An overhead carriage needs a target near each end of its rail, to trip an inductive limit switch before the carriage meets its buffers.

Datum: the axis of an M6 hole, where it meets the face of a strip inside the rail. The strip is 4 mm thick with a clear hole; the thread is in the 8 mm aluminium web behind it. The switch's sensing face travels along the rail 55 mm out from the strip. Its range is 8 mm on steel, less on other metals.

The switch must trip when its axis is still 15 mm short of the hole, and stay tripped until 10 mm past it, with the buffers crushed. The rail's open side leaves 15 mm above and below the hole's axis. There's no load but vibration. Dry room. 600 a year.

The switch has its full range only on steel, so this is a block of S355 flat bar, sawn to length and zinc plated.

It stands 50 mm out from the strip, which leaves a 5 mm gap within the 8 mm range. Along the rail it measures 30 mm. The leading edge is then 15 mm ahead of the hole, where the switch must trip, and the trailing edge 15 mm behind it, 5 mm more than the crushed buffers need. A height of 25 mm leaves 2.5 mm above and below in the rail's opening.

One M6 x 55 cap screw runs right through. Its head sits in a counterbore 7 mm deep, so nothing stands proud toward the passing switch. That leaves 43 mm of block and 4 mm of strip under the head, and 8 mm of screw for the web's thread. The block is the same from either end, so one piece serves both ends of the rail.

CAD program (CadQuery, mm):

```python
"""Switch cam. Trips a limit switch 10 mm before the carriage meets its buffers"""

import cadquery as cq

CLEARANCE = {3: 3.4, 4: 4.5, 5: 5.5, 6: 6.6, 8: 9, 10: 11, 12: 13.5, 16: 17.5}
COUNTERBORE = {3: 6.5, 4: 8.5, 5: 10.5, 6: 11.5, 8: 15, 10: 18, 12: 20}
CAM_SIZE = (30, 25, 50)

d = 6
sink = 7  # depth of the counterbore

length, height, reach = CAM_SIZE
result = (
    cq.Workplane("XY")
    .box(length, height, reach, centered=(True, True, False))
    .faces(">Z")
    .workplane()
    .cboreHole(CLEARANCE[d], COUNTERBORE[d], sink)
)
```
